To keep a robot's tool level, a link must join two parallel pivots exactly 1,000 mm apart, each with a pair of 30 × 55 × 17 mm tapered roller bearings in an eye 47 mm long, closed on both sides by 80 mm covers with six M4 screws on a 68 mm circle. With the robot's arm fully back, the round head of that arm, 126 mm in radius, stands in the link's way: its centre is 700 mm along the line from the lower pivot and 112 mm to the front of it, while the rear is free. An elbow crash compresses the link with 36 kN; 300 links a year are wanted, for use in a dusty hall.

A straight link 76 mm wide would reach to 74 mm from the head's centre and run into its 126 mm radius. So the link bows 86 mm to the rear, which leaves about 20 mm at the head.

The bow turns the push into bending. The body is 76 × 35 mm with pockets 52 mm wide and 11 deep on both sides, and stays solid at mid-length, where the bow is deepest. At the pockets' inner ends, tension reaches 36,000 × 83.5 / 26,900 − 36,000 / 1,516 = 88 MPa, which grey iron bears. Sideways it would buckle only at about 100 kN.

I sand-cast it flat with the eyes open, then face, bore and tap both eyes, which sets the 1,000 mm. Four threaded holes along the bow hold the long casting on the mill and are plugged afterwards.

The model, in build123d:

```python
"""Rear link.

The lower pivot turns about the Y axis, the upper one lies at x = 1000, and the rear is -Z. The eyes keep their place in the robot, from y = 128 to 175.
"""

import math
from functools import cache
from typing import NamedTuple
from build123d import *

def polar(radius, angle, centre=(0, 0)):
    return (centre[0] + radius * math.cos(math.radians(angle)), centre[1] + radius * math.sin(math.radians(angle)))


LOWER_ARM = 1000
DRAFT, POCKET_DRAFT, STOCK = 1.5, 6, 3
LEAD = 0.8  # lead-in of seats and spigots
THREAD_PITCH = {3: 0.5, 4: 0.7, 5: 0.8, 6: 1, 8: 1.25, 10: 1.5, 12: 1.75, 20: 1.5}
PRESS = 0.03  # interference of cups that are pressed in against a rib; this link has no rib


class Pivot(NamedTuple):
    bore: float  # tapered roller bearing
    race: float
    wide: float
    land: float  # lip seal
    seal: float
    seal_wide: float
    cover: float  # ring cover and its six screws
    circle: float
    screw: int
    eye: float  # length of the eye that holds two bearings
    shoulder: float  # bore of what bears on a cup; it clears the cage
    rib: float = 0  # between the cups of a pair that stands back to back


LINK = Pivot(30, 55, 17, 40, 50, 7, 80, 68, 4, 47, 48)  # 32006 bearings face to face, loaded in their own plane
COVER_THICK = 5
BOSS_FAR = 122
EYE_NEAR = BOSS_FAR + COVER_THICK + 1
EYE_FAR = EYE_NEAR + LINK.eye
BOW, REAR_WIDE, REAR_THICK, REAR_POCKET = 86, 76, 35, (52, 11)
REAR_POCKETS = [(0.1, 0.415), (0.585, 0.9)]  # along the bow
REAR_FIXTURE = (0.11, 0.4, 0.6, 0.89)  # plugged holes along the bow that hold it on the mill
WAYS = {"+X": (1, 0, 0), "-X": (-1, 0, 0), "+Y": (0, 1, 0), "-Y": (0, -1, 0), "+Z": (0, 0, 1), "-Z": (0, 0, -1)}
CUT = Mode.SUBTRACT


def facing(way, at=(0, 0, 0), turn=0):
    """The place at a point whose Z looks that way; a slanted way is given as a vector."""
    normal = Vector(WAYS.get(way, way))
    across = Vector(0, 1, 0) if abs(normal.X) > 0.5 else Vector(1, 0, 0)
    return Plane(at, across - normal * across.dot(normal), normal).location * Rot(0, 0, turn)


def side(y):
    """The place at y whose sketches read as (x, z)."""
    return facing("-Y", (0, y, 0))


def xz(point, y):
    return (point[0], y, point[1])


def ring(way, at, circle, count, start=0):
    return [tuple((facing(way, at) * Pos(*polar(circle / 2, start + 360 * k / count))).position) for k in range(count)]


def outline(points, radius=0):
    """A polygon; a corner's third number is its own radius."""
    if sum(a[0] * b[1] - a[1] * b[0] for a, b in zip(points, [*points[1:], points[0]])) < 0:
        points = points[::-1]
    radii = [p[2] if len(p) > 2 else radius for p in points]
    with BuildSketch() as sketch:
        Polygon(*[p[:2] for p in points], align=None)
        for point, r in zip(points, radii):
            if r:
                fillet(sketch.vertices().sort_by_distance((*point[:2], 0))[0], r)
    return sketch.face()


def disc(d, at=(0, 0)):
    with BuildSketch() as sketch, Locations(at):
        Circle(d / 2)
    return sketch.face()


def band(line, wide):
    """A strip with round ends along an arc."""
    with BuildSketch() as sketch:
        SlotArc(line, wide)
    return sketch.face() if sketch.face().normal_at().Z > 0 else -sketch.face()


def prism(place, face, height, taper=0, edge=0):
    """A face raised along the place's Z, with draft and a rounded top edge."""
    with BuildPart() as part:
        extrude(face, amount=height, taper=taper)
        if edge:
            fillet(part.faces().sort_by(Axis.Z)[-1].edges(), edge)
    return place * part.solid()


def rising(face, start, end, taper=DRAFT, edge=0):
    """A face drawn as (x, z), raised from one y to another; it narrows on its way."""
    solid = prism(Location(), face, abs(end - start), taper, edge)
    return side(start) * (solid if end < start else solid.mirror(Plane.XY))


def slab(face, near, far, parting, edge=0):
    """A face drawn as (x, z), drafted from the parting to both sides."""
    with BuildPart() as part:
        add([rising(face, parting, y, DRAFT, edge) for y in (near, far)])
    return part.solid()


def spun(profile):
    """A profile of (diameter, z) turned about Z."""
    with BuildPart() as part:
        with BuildSketch(Plane.XZ):
            add(outline([(p[0] / 2, *p[1:]) for p in profile]))
        revolve(axis=Axis.Z)
    return part.solid()


class Seat(NamedTuple):
    """A round seat, depth below its mouth; stock is the cast metal above the mouth, cored the hole that is there already."""
    name: str
    way: str
    at: tuple
    d: float
    depth: float
    cored: float = 0
    stock: float = 0
    lead: float = LEAD

    def solids(self):
        r = self.lead * bool(self.depth)
        wall = [(self.d, -r), (self.d + 2 * r, 0), (self.d + 2 * r, self.stock + 0.01)] if r else [(self.d, self.stock + 0.01)]
        return [facing(self.way, self.at) * spun([(0, -self.depth), (self.d, -self.depth), *wall, (0, self.stock + 0.01)])]


def pad(name, way, at, d, cored=0, stock=STOCK):
    """A round face."""
    return Seat(name, way, at, d, 0, cored, stock)


class Holes(NamedTuple):
    """Drilled holes, d to the depth; they may be tapped, reamed, counterbored (diameter, depth) or countersunk."""
    name: str
    way: str
    points: list
    d: float
    depth: float
    tap: int = 0
    thread: float = 0
    ream: bool = False
    bore: tuple = ()
    sink: float = 0
    flat: bool = False
    above: float = 0

    def solids(self):
        wall = [(0, -self.depth - (0 if self.flat else self.d / 2 * math.tan(math.radians(20)))), (self.d, -self.depth)]
        mouth = self.tap or self.d
        if self.tap:
            wall += [(self.d, -self.thread), (self.tap, -self.thread)]
        if self.bore:
            wall += [(mouth, -self.bore[1]), (self.bore[0], -self.bore[1])]
            mouth = self.bore[0]
        if self.sink:
            wall += [(mouth, (mouth - self.sink) / 2), (self.sink, 0)]
            mouth = self.sink
        tool = spun([*wall, (mouth, self.above + 0.01), (0, self.above + 0.01)])
        return [facing(self.way, point) * tool for point in self.points]


def tapped(name, way, points, size, thread):
    return Holes(name, way, points, round(size - THREAD_PITCH[size] + 0.01, 1), thread + 2 * THREAD_PITCH[size], size, thread)


def tapped_through(name, way, points, size, thick):
    hole = tapped(name, way, points, size, thick + 2 * THREAD_PITCH[size] + 0.5)
    return hole._replace(depth=hole.thread + 0.5)


def machine(cuts):
    for cut in cuts:
        add(cut.solids(), mode=CUT)


def cover_screws(pivot, way, at):
    return ring(way, at, pivot.circle, 6)


def eye_cuts(pivot, centre, near, far):
    """Both faces, the bearing bore and the cover screws of an eye."""
    hole = (pivot.shoulder if pivot.rib else pivot.race) - 2 * STOCK
    cuts = []
    for way, y in (("+Y", far), ("-Y", near)):
        if pivot.rib:
            bore = Seat("cup seat", way, xz(centre, y), pivot.race - PRESS, (pivot.eye - pivot.rib) / 2, hole)
        else:
            bore = Seat("bearing bore", way, xz(centre, y), pivot.race, far - near + 1 if way == "+Y" else LEAD, hole if way == "+Y" else pivot.race)
        cuts += [pad("eye face", way, xz(centre, y), pivot.cover + 14, hole), bore, tapped("cover screws", way, cover_screws(pivot, way, xz(centre, y)), pivot.screw, 2.5 * pivot.screw)]
    if pivot.rib:
        cuts.append(Seat("datum bore in the rib", "+Y", xz(centre, (near + far + pivot.rib) / 2), pivot.shoulder, pivot.rib + 1, hole, lead=0))
    return cuts


def cored_eye(centre, d, near, far, parting):
    """The cast hole that is bored to d."""
    hole = disc(d - 2 * STOCK, centre)
    return [rising(hole, y, parting) for y in (near - STOCK, far + STOCK)]


LINK_PARTING = (EYE_NEAR + EYE_FAR) / 2
REAR_EYES = [(0, 0), (LOWER_ARM, 0)]
BOW_LINE, REAR_WEB = Edge.make_three_point_arc((0, 0), (LOWER_ARM / 2, -BOW), (LOWER_ARM, 0)), REAR_THICK - 2 * REAR_POCKET[1]
REAR_LINK_JIG = [tapped_through("fixture holes", "+Y", [xz(tuple(BOW_LINE @ along), LINK_PARTING + REAR_WEB / 2) for along in REAR_FIXTURE], 8, REAR_WEB)]
REAR_LINK_CUTS = [cut for eye in REAR_EYES for cut in eye_cuts(LINK, eye, EYE_NEAR, EYE_FAR)]


def bowed(wide, start=0.0, end=1.0):
    """A band along the rear link's bow."""
    return band(BOW_LINE.trim(start, end), wide)


def pockets(faces, parting, thick, depth, ways=(-1, 1)):
    """Cast pockets in a link's near (-1) and far (1) side."""
    return [rising(face, parting + way * (thick / 2 + 0.01), parting + way * (thick / 2 - depth), POCKET_DRAFT, 4) for face in faces for way in ways]


def link_eyes(eyes):
    for eye in eyes:
        add(slab(disc(LINK.cover + 3, eye), EYE_NEAR - STOCK, EYE_FAR + STOCK, LINK_PARTING))
    for eye in eyes:
        add(cored_eye(eye, LINK.race, EYE_NEAR, EYE_FAR, LINK_PARTING), mode=CUT)


@cache
def rear_link_body():
    with BuildPart() as part:
        add(slab(bowed(REAR_WIDE), LINK_PARTING - REAR_THICK / 2, LINK_PARTING + REAR_THICK / 2, LINK_PARTING, 3))
        add(pockets([bowed(REAR_POCKET[0], *span) for span in REAR_POCKETS], LINK_PARTING, REAR_THICK, REAR_POCKET[1]), mode=CUT)
        link_eyes(REAR_EYES)
    return part.part


@cache
def make_rear_link():
    with BuildPart() as part:
        add(rear_link_body())
        machine(REAR_LINK_CUTS + REAR_LINK_JIG)
    return part.part


result = make_rear_link()
```
